Two of these stand back to back in the middle of a double-row omni wheel, and each closes one row of rollers. Datums: the axle, and the plane of the row's pins.

- The back-to-back plane is 10 mm from the pin plane. The twin is turned over, its spokes 20° out of step; the pair must find that angle by itself.
- Nine rollers 40° apart, axes tangential, 40.5 mm from the axle; 19 mm across, 19.6 long over their bushes. Pins 3 x 26 mm lie half in this shell.
- The twin's rollers come within 0.5 mm of the back-to-back plane, from 31 mm radius outward.
- Twelve M4 bolt places on a 48 mm circle, the first in line with a spoke. Bolts clamp right through.
- The outer shell brings three sleeves, 6.8 mm across and 3 long, round the bolt places at 0, 120 and 240°.
- Bore 28 mm. One roller may carry 40 N.
- Straight-pull mould; 8,000 a year.

The twin's rollers decide the outline. Near the axle the shell rises the full 10 mm to meet its twin, but this collar stops at 29.5 mm radius, 1.5 short of those rollers. Outside it the spokes are 6.8 mm high, falling to 5.5 at the tips; at full height they would leave those rollers only 0.5 mm of air.

Three pegs and three holes on the back, 18 mm from the axle, lie mirrored about one radius. Turned over about that radius, an identical shell plugs in with its spokes 20° out of step, so one mould makes both.

I mould it in PA6-GF30. Half-round grooves hold the pins. Deep rooms from the pin side leave a 2.6 mm skin, and bosses round all twelve holes carry the bolts' clamping from face to face. Three of them open into sockets 7.05 mm wide, with a lead-in for the outer shell's sleeves. Everything draws along the axle.

The part in FreeCAD (millimetres):

```python
"""Inner wheel shell."""

import math
import FreeCAD as App
import Part
from FreeCAD import Vector

WHEEL_D = 100
ROLLERS = 9  # in each of the two rows
ROLLER_PITCH = 360 / ROLLERS
ROLLER_D = 19
ROLLER_AT = (WHEEL_D - ROLLER_D) / 2  # from the axle to a roller's axis
ROW_AT = 10  # from the wheel's middle to a row's plane, where the shells meet
SEAT_D, SEAT_L, SEAT_LEAD = 3.1, 25.8, 1  # half in each shell; a cone at each end takes the pin's chamfer and centres it
SHELL_T = 6.8  # from the seam to the face
SPOKE_R, SPOKE_T, SPOKE_EDGE = 46.5, 5.5, 0.8  # the tip's radius, thickness and rounded edge
SPOKE_ROOT = 31  # where the face starts to fall toward the tip
NOTCH_W, NOTCH_FLOOR, NOTCH_CORNER = 20, 30.4, 2
DIMPLE_FROM, DIMPLE_TO, DIMPLE_DEEP = 33.5, 44.3, 0.7  # the triangle on each spoke
WHEEL_BORE, BORE_CHAMFER = 28, 0.3
BOLT_CIRCLE, BOLT_HOLE, BOLT_PLACES = 48, 4.5, 12
COLLAR_R = 29.5  # the inner shells between the rows
SHELL_WALL, SHELL_SKIN, SHELL_RIB = 2.4, 2.6, 1.6  # round the cored rooms
INNER_BOSS_R = 4.6
ROOM_CORNER = 0.7
ROOM_ROOT = 0.5
SPOKE_CORES, SPOKE_CORE_DEEP = ((38, 2.8), (30.8, 1.6)), 3.4  # radius and diameter, in each spoke and at its root
PEGS, PEG_D, PEG_H, PEG_PLAY, PEG_AT, PEG_ANGLE = 3, 2.4, 1.6, 0.25, 18, 15  # clock one row to the other
SLEEVE_D, SLEEVE_H, SLEEVE_LEAD = 6.8, 3, 0.3  # three round the bolts centre and clock the two shells of a row
FLIP_ANGLE = 30  # the inner row is the outer one turned over about this radius
DRAFT, WALL_DRAFT, PEG_DRAFT, RECESS_DRAFT = 1, 2, 5, 10
HEAD_ANGLES = (0, 120, 240)  # the bolt places with a socket for the outer shell's sleeve


def tan(degrees):
    return math.tan(math.radians(degrees))


def polar(radius, degrees):
    return radius * math.cos(math.radians(degrees)), radius * math.sin(math.radians(degrees))


def polar_copies(shape, radius, count, start=0):
    moved = shape.translated(Vector(radius, 0, 0))
    return [moved.rotated(Vector(0, 0, 0), Vector(0, 0, 1), start + i * 360 / count) for i in range(count)]


def arc(centre, start, end):
    """The shorter arc round centre from start to end."""
    middle = centre + (start + end - centre * 2).normalize() * (start - centre).Length
    return Part.Arc(start, middle, end).toShape()


def line(start, end):
    return Part.LineSegment(start, end).toShape()


def spoke_height(radius):
    return SHELL_T - (SHELL_T - SPOKE_T) * (radius - SPOKE_ROOT) / (SPOKE_R - SPOKE_ROOT)


def notch_outline(height):
    grow = height * tan(WALL_DRAFT)
    floor, half, corner = NOTCH_FLOOR - grow, NOTCH_W / 2 + grow, NOTCH_CORNER + grow
    end = NOTCH_FLOOR + 2 * ROLLER_D
    a = Vector(end, half, height)
    b = Vector(floor + corner, half, height)
    c = Vector(floor, half - corner, height)
    d = Vector(floor, corner - half, height)
    e = Vector(floor + corner, -half, height)
    f = Vector(end, -half, height)
    return Part.Wire([
        line(a, b),
        arc(Vector(floor + corner, half - corner, height), b, c),
        line(c, d),
        arc(Vector(floor + corner, corner - half, height), d, e),
        line(e, f),
        line(f, a),
    ])


def dimple_outline(height):
    grow = height * tan(RECESS_DRAFT)
    near = -grow / math.sin(math.radians(ROLLER_PITCH / 2))
    far = DIMPLE_TO - DIMPLE_FROM + grow
    half = (far - near) * tan(ROLLER_PITCH / 2)
    start = Vector(near, 0, height)
    return Part.makePolygon([start, Vector(far, -half, height), Vector(far, half, height), start])


def spoked_disc(top):
    """What both shells share: the seam on z = 0, nine spokes, the bore; top closes the section from the spokes' root to the bore."""
    height = top[-1][1]
    mouth = WHEEL_BORE / 2 + height * tan(DRAFT)
    tip = Vector(SPOKE_R - SPOKE_T * tan(WALL_DRAFT), 0, SPOKE_T)
    foot = Vector(SPOKE_R, 0, 0)
    root = Vector(SPOKE_ROOT, 0, SHELL_T)

    # the tip's rounded edge
    down = (foot - tip).normalize()
    inward = (root - tip).normalize()
    half_angle = down.getAngle(inward) / 2
    edge_start = tip + down * (SPOKE_EDGE / math.tan(half_angle))
    edge_end = tip + inward * (SPOKE_EDGE / math.tan(half_angle))
    edge_centre = tip + (down + inward).normalize() * (SPOKE_EDGE / math.sin(half_angle))

    outline = Part.makePolygon(
        [edge_end, root]
        + [Vector(x, 0, z) for x, z in top]
        + [Vector(mouth + BORE_CHAMFER, 0, height), Vector(mouth, 0, height - BORE_CHAMFER),
           Vector(WHEEL_BORE / 2, 0, 0), foot, edge_start])
    section = Part.Face(Part.Wire(outline.Edges + [arc(edge_centre, edge_start, edge_end)]))
    section.rotate(Vector(0, 0, 0), Vector(0, 0, 1), ROLLER_PITCH / 2)  # start in a notch, so that each spoke's faces stay whole
    disc = section.revolve(Vector(0, 0, 0), Vector(0, 0, 1), 360)

    notch = Part.makeLoft([notch_outline(0), notch_outline(ROW_AT)], True, True)
    disc = disc.cut(polar_copies(notch, 0, ROLLERS, ROLLER_PITCH / 2))

    dimple = Part.makeLoft([dimple_outline(0), dimple_outline(2 * DIMPLE_DEEP)], True, True)
    slope = math.degrees(math.atan2(SHELL_T - SPOKE_T, SPOKE_R - SPOKE_ROOT))
    dimple.rotate(Vector(0, 0, 0), Vector(0, 1, 0), slope)
    dimple.translate(Vector(DIMPLE_FROM, 0, spoke_height(DIMPLE_FROM) - DIMPLE_DEEP))
    return disc.cut(polar_copies(dimple, 0, ROLLERS))


def room_outline(height, boss):
    """A room's section at a height: its walls lean inward, round fixed corner centres."""
    inset = height * tan(DRAFT)
    corner = ROOM_CORNER - inset
    inner = WHEEL_BORE / 2 + SHELL_WALL
    outer = COLLAR_R - SHELL_WALL / 2
    bolt_at = BOLT_CIRCLE / 2
    axis = Vector(0, 0, height)
    bolt = Vector(bolt_at, 0, height)

    # corner centres: bore wall to rib, rib to boss, boss to outer wall
    y = SHELL_RIB / 2 + ROOM_CORNER
    to_boss = boss + ROOM_CORNER
    to_axis = outer - ROOM_CORNER
    a = Vector(math.sqrt((inner + ROOM_CORNER) ** 2 - y ** 2), y, height)
    b = Vector(bolt_at - math.sqrt(to_boss ** 2 - y ** 2), y, height)
    x = (to_axis ** 2 - to_boss ** 2 + bolt_at ** 2) / (2 * bolt_at)
    c = Vector(x, math.sqrt(to_axis ** 2 - x ** 2), height)

    points = [
        axis + (a - axis).normalize() * (inner + inset),
        a - Vector(0, corner, 0),
        b - Vector(0, corner, 0),
        bolt + (b - bolt).normalize() * (boss + inset),
        bolt + (c - bolt).normalize() * (boss + inset),
        axis + (c - axis).normalize() * (outer - inset),
    ]
    centres = [a, None, b, bolt, c]

    # the other half, mirrored about the room's middle
    cos, sin = polar(1, 360 / BOLT_PLACES)

    def across(p):
        return p and Vector(cos * p.x + sin * p.y, sin * p.x - cos * p.y, p.z)

    points = points + [across(p) for p in reversed(points)]
    centres = centres + [axis] + [None if p is None else across(p) for p in reversed(centres)] + [axis]
    edges = []
    for centre, start, end in zip(centres, points, points[1:] + points[:1]):
        edges.append(line(start, end) if centre is None else arc(centre, start, end))
    return Part.Wire(edges)


def shell_cores(deep, boss):
    """The hollows on a shell's seam side: twelve rooms between bosses and ribs, the half seats of the roller pins, and two cores in each spoke."""
    room = Part.makeLoft([room_outline(0, boss), room_outline(deep, boss)], True, True)
    room = room.makeFillet(ROOM_ROOT, [e for e in room.Edges if e.CenterOfMass.z > deep - 0.01])

    seat_length = SEAT_L + 2 * SEAT_LEAD
    seat = Part.makeCylinder(SEAT_D / 2, seat_length, Vector(0, 0, -seat_length / 2))
    seat = seat.makeChamfer(SEAT_LEAD, [e for e in seat.Edges if isinstance(e.Curve, Part.Circle)])
    seat.rotate(Vector(0, 0, 0), Vector(1, 0, 0), 90)

    cores = polar_copies(room, 0, BOLT_PLACES)
    cores += polar_copies(seat, ROLLER_AT, ROLLERS, ROLLER_PITCH / 2)
    for radius, d in SPOKE_CORES:
        core = Part.makeCone(d / 2, d / 2 - SPOKE_CORE_DEEP * tan(WALL_DRAFT), SPOKE_CORE_DEEP)
        cores += polar_copies(core, radius, ROLLERS)
    return cores


def inner_shell_skin():
    skin = spoked_disc([(COLLAR_R, SHELL_T), (COLLAR_R - (ROW_AT - SHELL_T) * tan(WALL_DRAFT), ROW_AT)])
    peg = Part.makeCone(PEG_D / 2, PEG_D / 2 - PEG_H * tan(PEG_DRAFT), PEG_H, Vector(0, 0, ROW_AT))
    skin = skin.fuse(polar_copies(peg, PEG_AT, PEGS, -FLIP_ANGLE + PEG_ANGLE)).removeSplitter()
    mouth, deep = (PEG_D + PEG_PLAY) / 2, PEG_H + PEG_PLAY
    socket = Part.makeCone(mouth - deep * tan(PEG_DRAFT), mouth, deep, Vector(0, 0, ROW_AT - deep))
    return skin.cut(polar_copies(socket, PEG_AT, PEGS, -FLIP_ANGLE - PEG_ANGLE))


shell = inner_shell_skin()
shell = shell.cut(shell_cores(ROW_AT - SHELL_SKIN, INNER_BOSS_R))

# the bosses round them carry the bolts' grip from face to face
bolt_hole = Part.makeCone(BOLT_HOLE / 2 + ROW_AT * tan(DRAFT), BOLT_HOLE / 2, ROW_AT)
shell = shell.cut(polar_copies(bolt_hole, BOLT_CIRCLE / 2, BOLT_PLACES))

# for the outer shell's sleeves
mouth, deep = (SLEEVE_D + PEG_PLAY) / 2, SLEEVE_H + PEG_PLAY
sleeve_socket = Part.makeCone(mouth, mouth - deep * tan(PEG_DRAFT), deep)
shell = shell.cut(polar_copies(sleeve_socket, BOLT_CIRCLE / 2, len(HEAD_ANGLES)))
sleeve_lead = Part.makeCone(mouth + SLEEVE_LEAD, mouth - SLEEVE_LEAD, 2 * SLEEVE_LEAD)
shell = shell.cut(polar_copies(sleeve_lead, BOLT_CIRCLE / 2, len(HEAD_ANGLES)))

result = shell
Part.show(result)
```
